At the foot of each drone leg, a two-part joint clamps the leg to its skid. This is the outboard half; the inboard half has the screw bosses.

The datum is the skid's axis, with the leg's axis rising from it at a right angle. Skid: 20.6 mm across, running through. Leg: 22.2 mm tube with a 1.2 mm wall, starting 22 mm up, with a 4.5 mm hole at 33 mm through its outboard side.

The halves meet on the plane of both axes. Below the skid's axis, though, the inboard half comes 4.0 mm past that plane. Its 2.9 mm screws stand at 42 mm up and 16.5 either side, at 16 mm up in the middle, and at 13.6 mm down and 9 either side.

The leg leans inward by 21°. Nothing may hang more than 17 mm below the skid's axis. A heavy landing puts 180 N up each leg, which also must not pull out. Mud and rain; 2,400 a year.

The joint has to wrap two tubes and locate one of them, which a moulding does in one piece. Nylon with 30% glass takes the knocks and doesn't rust.

Half-pipe seats with 2.6 mm of wall hold skid and leg, over 33 mm of skid and up to 48 mm on the leg. The face is set back 0.3 mm, so the screws clamp the tubes. Between the seats a neck gives the leg a shoulder at 21.8 mm, which takes the landing load. Two pockets beside its middle screw boss keep the wall even. A 4 mm peg enters the leg's hole and stops it pulling out.

Under the skid the face steps out to 4.6 mm, to clear the other half. As the leg leans, that side is also the higher one: the lowest point hangs about 14 mm below the skid's axis. All five screws pass through 3.4 mm holes and bite in the other half.

The part in FreeCAD (millimetres):

```python
"""Skid tee outer. The skid lies along x and the leg rises along y from the skid's axis; z points outboard from the plane of both."""

import math
import FreeCAD as App
import Part
from FreeCAD import Vector

INCH = 25.4
CLEAR = {3: 3.4, 4: 4.5, 5: 5.5}
DRAFT = 0.6
PEG_D = 4
PEG_H = 2.2
SKID_D = 13 / 16 * INCH
LEG_D = 7 / 8 * INCH
TEE_WALL, TEE_HALF, TEE_TOP, TEE_EAR, TEE_GAP, LEG_FROM = 2.6, 16.5, 48, 3.2, 0.3, 22
TEE_SCREWS, TEE_HEELS = [(-16.5, 42), (16.5, 42)], [(-9, -13.6), (9, -13.6)]
TEE_STEP, HEEL_D = 4.3, 6.4  # under the skid the joint steps up the outer side, which leaves the skid's foam sleeves, 44 across, 5 to give before a tee meets the ground
TEE_MIDDLE = 16
TEE_PEG = 33  # a peg in each half keeps the leg in


def tan(angle):
    return math.tan(math.radians(angle))


def rod(d, start, end):
    """A cylinder along the x axis."""
    cylinder = Part.makeCylinder(d / 2, end - start)
    cylinder.Placement = App.Placement(Vector(start, 0, 0), App.Rotation(Vector(0, 1, 0), 90))
    return cylinder


def slab(x, y, z):
    """A block between pairs of limits."""
    return Part.makeBox(x[1] - x[0], y[1] - y[0], z[1] - z[0], Vector(x[0], y[0], z[0]))


def post(at, d, z_from, z_to, draft):
    """A boss or core pin, d across at z_from and narrowing toward z_to."""
    height = abs(z_to - z_from)
    return Part.makeCone(d / 2, d / 2 - height * tan(draft), height, Vector(*at, z_from), Vector(0, 0, z_to - z_from))


def prism(outline, run):
    """A polygon run along a vector."""
    points = [Vector(*p) for p in outline]
    return Part.Face(Part.makePolygon(points + points[:1])).extrude(run)


def rounded_rectangle(size, radius, at, z):
    x, y = size[0] / 2 - radius, size[1] / 2 - radius
    corners = []
    for cx, cy, turn in ((x, y, 0), (-x, y, 90), (-x, -y, 180), (x, -y, 270)):
        angles = [math.radians(turn + step) for step in (0, 45, 90)]
        corners.append([Vector(at[0] + cx + radius * math.cos(a), at[1] + cy + radius * math.sin(a), z) for a in angles])
    edges = []
    for i, corner in enumerate(corners):
        edges.append(Part.Arc(*corner).toShape())
        edges.append(Part.LineSegment(corner[2], corners[(i + 1) % 4][0]).toShape())
    return Part.Wire(edges)


def pad(size, radius, at, z_from, z_to, draft):
    """A round-cornered lug that narrows from z_from toward z_to."""
    shrink = abs(z_to - z_from) * tan(draft)
    sections = [rounded_rectangle((size[0] - 2 * less, size[1] - 2 * less), radius - less, at, z)
                for z, less in ((z_from, 0), (z_to, shrink))]
    return Part.makeLoft(sections, True)


def half_pipe(d, start, end, angle):
    """Half a cylinder above z = 0 along a line at that angle from +x, its ends drafted."""
    lean = d * tan(1)
    ends = prism([(start, -d, 0), (end, -d, 0), (end - lean, -d, d), (start + lean, -d, d)], Vector(0, 2 * d, 0))
    pipe = rod(d, start - 1, end + 1).common(ends)
    return pipe.rotated(Vector(0, 0, 0), Vector(0, 0, 1), angle)


def tee_holes(places, height, d):
    return [post(at, d + 2 * height * tan(DRAFT), 0, height, DRAFT) for at in places]


TEE_BOSS, HEEL_SEAT = 10, TEE_STEP + TEE_EAR


def tee_step(reach):
    """What the outer half leaves free under the skid."""
    top = TEE_STEP + TEE_GAP
    return prism([(-reach, -reach, -1), (-reach, 0, -1), (-reach, -1, top), (-reach, -reach, top)], Vector(2 * reach, 0, 0))


def skid_tee_cores():
    """The seats of skid and leg, the pockets beside the middle boss, and the screw holes."""
    hole = CLEAR[3]
    rib = prism([(-3.2, -30, 0), (3.2, -30, 0), (3.5, -30, 12), (-3.5, -30, 12)], Vector(0, 60, 0))
    pockets = half_pipe(2 * (TEE_BOSS - TEE_WALL), SKID_D / 2 + TEE_WALL - 0.2, LEG_FROM - TEE_WALL, 90).cut(rib)
    heels = tee_holes(TEE_HEELS, HEEL_SEAT, hole)
    return [*pockets.Solids, rod(SKID_D, -60, 60), half_pipe(LEG_D, LEG_FROM - 0.2, 2 * TEE_TOP, 90), *heels,
            *tee_holes(TEE_SCREWS, TEE_EAR, hole), *tee_holes([(0, TEE_MIDDLE)], TEE_BOSS + 1, hole)]


leg, skid, cores = LEG_D + 2 * TEE_WALL, SKID_D + 2 * TEE_WALL, skid_tee_cores()
(heel_x, heel_y), heel_r = TEE_HEELS[1], HEEL_D / 2 + 0.1

tee = half_pipe(skid, -TEE_HALF, TEE_HALF, 0).multiFuse([
    half_pipe(leg, LEG_FROM - TEE_WALL, TEE_TOP, 90),
    half_pipe(2 * TEE_BOSS, 0, LEG_FROM, 90),
    pad((2 * TEE_SCREWS[1][0] + 8, 9), 4, (0, TEE_SCREWS[1][1]), 0, TEE_EAR, 1),
    pad((2 * (heel_x + heel_r), 12), heel_r, (0, heel_y - heel_r + 6), 0, HEEL_SEAT, 1),
    post((0, TEE_MIDDLE), 7.6, 0, TEE_BOSS + 1, 1),
]).removeSplitter()
tee = tee.cut(slab((-30, 30), (-30, 60), (-1, TEE_GAP)))  # the screws close this gap on the tubes
tee = tee.cut(tee_step(30))
tee = tee.cut(cores)
tee = tee.fuse(post((0, TEE_PEG), PEG_D, LEG_D / 2 + 0.3, LEG_D / 2 - PEG_H, 2))

result = tee.removeSplitter()
Part.show(result)
```
